Where a 2.8 mm fibre cord leaves an FC plug, it must not kink when it hangs sideways. This part guides the bend and covers the crimp. From the back face of the plug's collar, it meets a groove 5.0 mm across and 1.5 mm wide, then a 5.6 mm seat to 5.0 mm, partly cut to a hexagon. A crimp sleeve follows: 4.5 mm across to 10.0, narrowing to 3.4 at 11.0 and ending at 14.5. The coupling nut, 8.3 mm in bore, slides back over the first 3.1 mm. The part is threaded on the cord beforehand and pushed home by hand, without glue. It may be 40 mm long; 400,000 are made yearly.

It must stretch over a seat, hold there and bend with the cord, so I mould it in TPE over a tapered core.

At the front, a bead of 5.1 mm bore and 1.45 mm length drops into the groove and stands 0.25 mm a side below the seat. Behind it the bore is 5.4 mm, which grips the 5.6 mm seat. The bead's undercut on the core is only 0.15 mm a side, so the soft part strips off.

The outside starts at 8.0 mm, 0.15 mm a side inside the nut, and stays nearly straight for 8 mm. It then narrows to 4.6 mm at 24 mm, with a 40 mm blend radius, so stiffness falls off towards the cord. The bore tapers over the sleeve to 2.8 mm at the end, where the wall is 0.9 mm and the outer edge is rounded.

CAD program (CadQuery, mm):

```python
"""FC boot."""

from math import atan2, cos, radians, sin, tan
import cadquery as cq

DRAFT = 0.6
CORD_D = 2.8
YARN, JACKET_BITE = 0.1, 0.1  # aramid under a crimp, and the crimp's squeeze on the jacket
GRIP = 0.2  # the boot's bore is so much under its seat
EDGE = 0.3
FC_BOOT_D, FC_BOOT_END_D, FC_BOOT_L, FC_BOOT_PLAIN, FC_BOOT_BLEND = 8.0, 4.6, 24.0, 8.0, 40
SEAT_D = 5.6
SEAT_L = 5.0
BEAD_D = 5.0
BEAD_W = 1.5
FC_POST_D = 3.6
FC_POST_L = 5.0
FC_SLEEVE_WALL, FC_SLEEVE_L, SLEEVE_CONE = 0.35, 9.5, 1.0


def taper(length):
    """What the draft takes off a diameter or a width over a length."""
    return 2 * length * tan(radians(DRAFT))


def spin(outline):
    """Revolves an outline, closed on the axis, about Z."""
    points = [(0, outline[0][1]), *outline, (0, outline[-1][1])]
    return cq.Workplane("XZ").polyline([(d / 2, z) for d, z in points]).close().revolve(360, (0, 0, 0), (0, 1, 0))


def sleeve_outlines(post_d, post_l, wall, length):
    """Outside and inside of a stepped sleeve, as crimped on the yarn and on the jacket."""
    # the crimp leaves a hexagon and is drawn round
    tail_bore = CORD_D - JACKET_BITE
    inside = [(post_d + 2 * YARN, 0), (post_d + 2 * YARN, post_l), (tail_bore, post_l + SLEEVE_CONE), (tail_bore, length)]
    return [(d + 2 * wall, z) for d, z in inside], inside


FC_SLEEVE = sleeve_outlines(FC_POST_D, FC_POST_L, FC_SLEEVE_WALL, FC_SLEEVE_L)
FC_BOOT_CORE = [(BEAD_D + 0.1, 0), (BEAD_D + 0.1, BEAD_W - 0.05), (SEAT_D - GRIP, BEAD_W - 0.05), (SEAT_D - GRIP, SEAT_L), (FC_SLEEVE[0][0][0] + 0.5, SEAT_L + 0.5), (CORD_D, FC_BOOT_L)]

# the blend runs from the drafted plain length into the steeper tail
corner_r = (FC_BOOT_D - taper(FC_BOOT_PLAIN)) / 2
draft = radians(DRAFT)
slope = atan2(corner_r - FC_BOOT_END_D / 2, FC_BOOT_L - FC_BOOT_PLAIN)
setback = FC_BOOT_BLEND * tan((slope - draft) / 2)

boot = (
    cq.Workplane("XZ")
    .moveTo(0, 0)
    .lineTo(FC_BOOT_D / 2, 0)
    .lineTo(corner_r + setback * sin(draft), FC_BOOT_PLAIN - setback * cos(draft))
    .tangentArcPoint((corner_r - setback * sin(slope), FC_BOOT_PLAIN + setback * cos(slope)), relative=False)
    .lineTo(FC_BOOT_END_D / 2, FC_BOOT_L)
    .lineTo(0, FC_BOOT_L)
    .close()
    .revolve(360, (0, 0, 0), (0, 1, 0))
    .edges(">Z")
    .fillet(EDGE)
    .cut(spin(FC_BOOT_CORE))
)

result = boot
```
